A light sensor in a school kit sits in a closed 20 mm cube and looks out through its top. This part lets the light in and keeps fingers out. Heights are from the cube's centre.
- Opening in the top: 10.6 x 7.6 mm. The wall's inside is at 8.4 mm and its outside at 9.9 mm; nothing may stand above that.
- Circuit board below: top face at 3.5 mm. It reaches from 8.1 mm on one side of the opening's centre to 6.3 mm on the other, and is 9.6 mm wide. The light sensor stands in its middle and needs a clear view.
- Cavity under the wall: 10 mm wide; its nearer end is 6.6 mm from the opening's centre.
- It goes in before the cube is closed, and can't be pushed in or pulled out afterwards.
- Load: a pupil's thumb.
- Number: 8,000 a year.

A thumb will press on it, so the pane must be tough as well as clear: polycarbonate, moulded in one piece with whatever holds it.

A flange, 12 x 9 x 1 mm, is too large for the opening and keeps the pane in. Against a push, two legs reach 3.75 mm down from the flange to the board. They stand at the two ends, so the middle stays free for the light sensor, and both land on the board.

The cap is 10 x 7 mm, which leaves 0.3 mm all round in the opening, and it ends 0.2 mm below the cube's outside while the legs stand on the board. I hollow it from below to a 1.2 mm window. That keeps the thickness close to that of the flange and legs, so the clear face doesn't sink, and it gives the light sensor 5 mm of height. The flange lies 0.15 mm under the wall, so the pane hardly rattles. But when the cube is turned over, the pane slides out by that much, and a cap that ended flush would then stand 0.15 mm above the outside, where nothing may. So the cap ends 2.45 mm above the flange's underside and the hollow 1.25 mm above it. Even with the flange against the wall, the cap's top is then at 9.85 mm, 0.05 mm below the outside.

CAD program (FreeCAD, mm):

```python
"""Sensor pane."""

import math
import FreeCAD as App
import Part
from FreeCAD import Vector

BODY = 19.8
DRAFT = 1
HALF = BODY / 2
JACK_BODY = (12, 6, 5)
SENSOR_PCB = 1
KEY = (10, 7)
KEY_FLANGE = 1
PANE_SEAT, PANE_WALL, PANE_LEG = 7.25, 1.2, (1.2, 2.2)  # the flange's underside above the cube's centre, the window's thickness, a leg's section; KEY is the cap
PANE_DROP = 0.2  # the cap's top below the cube's outside; the pane can rise 0.15 before its flange meets the wall


def taper(length, width, height, angle=DRAFT):
    """A drafted block that stands on z = 0 and narrows upward; a negative height hangs it below."""
    x, z = length / 2, width / 2
    inset = abs(height) * math.tan(math.radians(angle))
    # a wedge narrows along +y
    block = Part.makeWedge(-x, 0, -z, -z + inset, -x + inset,
                           x, abs(height), z, z - inset, x - inset)
    return block.rotated(Vector(0, 0, 0), Vector(1, 0, 0), 90 if height > 0 else -90)


SENSOR_TOP = JACK_BODY[2] / 2 + SENSOR_PCB


def make_sensor_pane():
    """A clear cap over the phototransistor; its legs stand on the board, and its flange keeps it in the cube. z = 0 is the flange's underside, 7.25 above the cube's centre"""
    length, width = KEY[0] + 2 * KEY_FLANGE, KEY[1] + 2 * KEY_FLANGE
    pane = Part.makeBox(length, width, KEY_FLANGE, Vector(-length / 2, -width / 2, 0))
    pane = pane.fuse(taper(*KEY, HALF - PANE_DROP - PANE_SEAT))
    pane = pane.cut(taper(KEY[0] - 2 * PANE_WALL, KEY[1] - 2 * PANE_WALL, HALF - PANE_DROP - PANE_SEAT - PANE_WALL))
    leg = taper(*PANE_LEG, SENSOR_TOP - PANE_SEAT)
    x = (length - PANE_LEG[0]) / 2
    legs = [leg.translated(Vector(side * x, 0, 0)) for side in (-1, 1)]
    return pane.multiFuse(legs).removeSplitter()


result = make_sensor_pane()
Part.show(result)
```
